A wheel that throws balls sits on a motor shaft, with a small ball bearing steadying the shaft's free end. An M5 screw in that end clamps bearing and wheel together against a shoulder. The piece wanted here goes between them.

- Shaft: 12 mm in diameter, smooth here.
- Gap to fill: 21 mm, from the wheel's aluminium web to the bearing. The web's 12 mm bore has a keyway, 4 mm wide and 1.8 mm deep, that runs out through this face.
- Bearing: 6001, inner ring face from 12 to 17 mm in diameter; only this ring may be touched.
- The bearing sits 4 mm deep in a fixed holder with a 28 mm bore, and the piece passes through it while turning.
- Clamping force up to 5 kN; speed up to 3,000 rpm.
- The bearing must not be pulled askew.
- 600 a year.

Everything the end screw clamps goes through this sleeve, so its two faces matter most: they must be square, and stay so under 5 kN.

The length is the gap itself, 21 mm. The outside is 17 mm, the full width of the bearing's inner ring and no more, so the seal runs free; it also leaves 5.5 mm all round in the fixed holder. The bore of 12.2 slides over the shaft and keeps the sleeve close to centre, which is enough at 3,000 rpm for so small a piece.

The wall is 2.4 mm. After 0.5 mm chamfers, each face still has about 64 mm², and 5,000 / 64 = 78 MPa. C45 carries that without creeping, so the screw keeps its tension. The softer aluminium web loses about 5 mm² of that face to its keyway, so it sees 5,000 / 59 = 85 MPa, and also has strength to spare.

Turning from bar gives both faces and the bore in one short cycle.

CAD program (CadQuery, mm):

```python
"""Hub sleeve."""

import cadquery as cq

HUB_WEB = (-28, -8)
MOTOR_SHAFT_D = 12
OUTBOARD_X = -49  # inner face of the wheel's second bearing


def sleeve(outside, bore, length, edge=0.5):
    return (
        cq.Workplane("XY")
        .circle(outside / 2)
        .circle(bore / 2)
        .extrude(length)
        .faces("<Z or >Z")
        .edges()
        .chamfer(edge)
    )


result = sleeve(17, MOTOR_SHAFT_D + 0.2, HUB_WEB[0] - OUTBOARD_X)
```
